A toothed belt folds the second link of a robot arm by turning this pulley, which must stay fast on the link's hub.

The belt is 25 mm wide, with round teeth at 5 mm pitch. It comes from a fixed 48-tooth pulley, and the elbow must turn twice as far as the shoulder. At the peak the belt pulls 864 N, which is 16.5 N m here.

The hub is stainless steel 303. Its neck is Ø28.63, hollow with a Ø23.6 bore, and 21 mm long below a shoulder that serves as the belt's upper flange. A 2 × 2 × 16 mm key in the neck sets the angle and stands 0.8 mm out. The lower belt flange has a Ø28.63 sleeve, 5.5 mm long, that enters the pulley from below. The belt needs 1 mm of side play on each side.

It runs dry in a cleanroom. We need 150 a year.

Twice the angle of a 48-tooth pulley means 24 teeth. That gives a tip diameter of 37.06 mm, and the Ø28.6 bore leaves only 2.1 mm under the grooves.

So thin a ring needs a steady fit. I make it of 303, like the hub, so that both grow alike with heat. The 0.03 mm interference stretches it by at most 0.03/28.6, or about 200 MPa on a rigid neck, and less on this hollow one. The press fit carries the torque; the key sets the teeth's angle. Its 1 mm deep keyway lies under a tooth, where the ring is thickest.

The width is 27 mm: the belt plus 1 mm each side. The bore runs straight through, so the neck fills the upper 21 mm and the flange's sleeve enters below. The blank is turned and broached, the bore ground, and the teeth milled half from each side.

The model, in CadQuery:

```python
"""Elbow hub pulley."""

import math
import cadquery as cq

SMALL_LEAD = 0.3  # lead-in on bores, spigots and shaft ends
BELT1 = dict(pitch=5, land=0.57, groove=(1.6, 2.15, 0.45), small=24, pulley_w=27)
GROOVE_FLARE = 10


def pitch_r(belt, teeth):
    return teeth * belt["pitch"] / (2 * math.pi)


def tip_d(belt, teeth):
    return round(2 * (pitch_r(belt, teeth) - belt["land"]), 2)


NECK_D = 28.6
NECK_KEY = (2, 2, 16, 1.2, 1)


def round_grooves(belt, teeth, width):
    """A small pulley's HTD grooves, with their tip radii. It has a tooth on x, over its keyway."""
    (r, depth, tip), rim = belt["groove"], tip_d(belt, teeth) / 2
    flare = math.radians(GROOVE_FLARE)
    along = cq.Vector(math.cos(flare), math.sin(flare))
    across = cq.Vector(-math.sin(flare), math.cos(flare))
    centre = cq.Vector(rim - depth + r, 0)
    base = centre + across * (r + tip)
    crest = base + along * (math.sqrt((rim + 0.02 - tip) ** 2 - base.dot(across) ** 2) - base.dot(along))  # the middle of the tip radius
    mouth = crest + crest.normalized() * tip
    low, high = centre + across * r, crest - across * tip  # the ends of the flank
    mid = crest + (crest.normalized() - across).normalized() * tip
    groove = (
        cq.Workplane("XY")
        .moveTo(low.x, low.y)
        .lineTo(high.x, high.y)
        .threePointArc((mid.x, mid.y), (mouth.x, mouth.y))
        .lineTo(rim + tip, mouth.y)
        .lineTo(rim + tip, -mouth.y)
        .lineTo(mouth.x, -mouth.y)
        .threePointArc((mid.x, -mid.y), (high.x, -high.y))
        .lineTo(low.x, -low.y)
        .threePointArc((rim - depth, 0), (low.x, low.y))
        .close()
        .extrude(width)
        .val()
    )
    return (
        cq.Workplane("XY")
        .polarArray(0, 180 / teeth, 360, teeth)
        .eachpoint(lambda loc: groove.moved(loc))
    )


belt = BELT1
bore = NECK_D
key = NECK_KEY

width = belt["pulley_w"]
pulley = (
    cq.Workplane("XY")
    .circle(tip_d(belt, belt["small"]) / 2)
    .circle(bore / 2)
    .extrude(width)
    .faces("|Z")
    .edges()
    .chamfer(SMALL_LEAD)
)
pulley = pulley.cut(round_grooves(belt, belt["small"], width))
keyway = cq.Workplane("XY").box(bore / 2 + key[4], key[0], width, centered=(False, True, False))

result = pulley.cut(keyway)
```
